A small gear pump is driven by a 12 V motor through two flat tangs, and we want a loose piece that joins them.

Zero is the root of the pump's tang. That tang is 3 mm thick, cut on a 6 mm shaft, and ends at 6.3 mm. The motor's tang is 4 mm thick on an 8 mm shaft; its tip is at 9.7 and its root at 16. The chamber round them is 20 mm in diameter. The shafts may be slightly out of line, and neither may be pushed endways.

Torque is 0.35 N·m in normal running and 0.9 at peak, at 4,000 rpm, reversing many times an hour. The motor is offered up blind, so the tangs must find their way in. The chamber is closed against water. 600 a year.

Small offsets and constant reversing suit a floating piece with crossed slots: each tang can slide in its own slot, so the shafts don't load each other. Acetal runs dry against steel and softens the knock at each reversal.

It is turned from rod, 16 mm in diameter and 15 long. That leaves 2 mm round it in the chamber and 1 mm between the tang roots. The slots are 6 mm deep, which leaves a 3 mm web between them. The tang tips are 9.7 − 6.3 = 3.4 mm apart and meet the slot floors first, so the end float is 0.4 mm. The slots are 3.1 and 4.1 mm wide, 0.1 more than their tangs.

The pump's tang is the harder case, being only 5.2 mm wide. At 0.9 N·m its edges press with 900 / (2 × 2.58² / 3 × 5.2) = 39 MPa, which acetal stands for short peaks.

Each slot has 0.6 mm chamfers at its mouth for blind assembly.

CAD program (CadQuery, mm):

```python
"""Coupling. Crossed slots take the tangs of pump and motor.

z = 0 is its pump end, which floats 0.3 to 0.7 mm from the root of the pump's tang.
"""

import cadquery as cq

COUPLING_D = 16
COUPLING_L = 15
TANG_L = 6
TANG_PLAY = 0.1
SLOT_LEAD = 0.6
PUMP_TANG = 3
MOTOR_TANG = 4


def coupling_blank():
    return cq.Workplane("XY").circle(COUPLING_D / 2).extrude(COUPLING_L).edges("%CIRCLE").chamfer(0.5)


def slot_section(plane, tang):
    """A slot for that tang from y = 0 up, with a lead-in at its mouth."""
    half = (tang + TANG_PLAY) / 2
    return (
        cq.Workplane(plane)
        .polyline([
            (-half - SLOT_LEAD, 0),
            (half + SLOT_LEAD, 0),
            (half, SLOT_LEAD),
            (half, TANG_L),
            (-half, TANG_L),
            (-half, SLOT_LEAD),
        ])
        .close()
    )


pump_end = cq.Plane.named("YZ")
motor_end = cq.Plane(origin=(0, 0, COUPLING_L), xDir=(1, 0, 0), normal=(0, 1, 0))

result = (
    coupling_blank()
    .cut(slot_section(pump_end, PUMP_TANG).extrude(COUPLING_D, both=True))
    .cut(slot_section(motor_end, MOTOR_TANG).extrude(COUPLING_D, both=True))
)
```
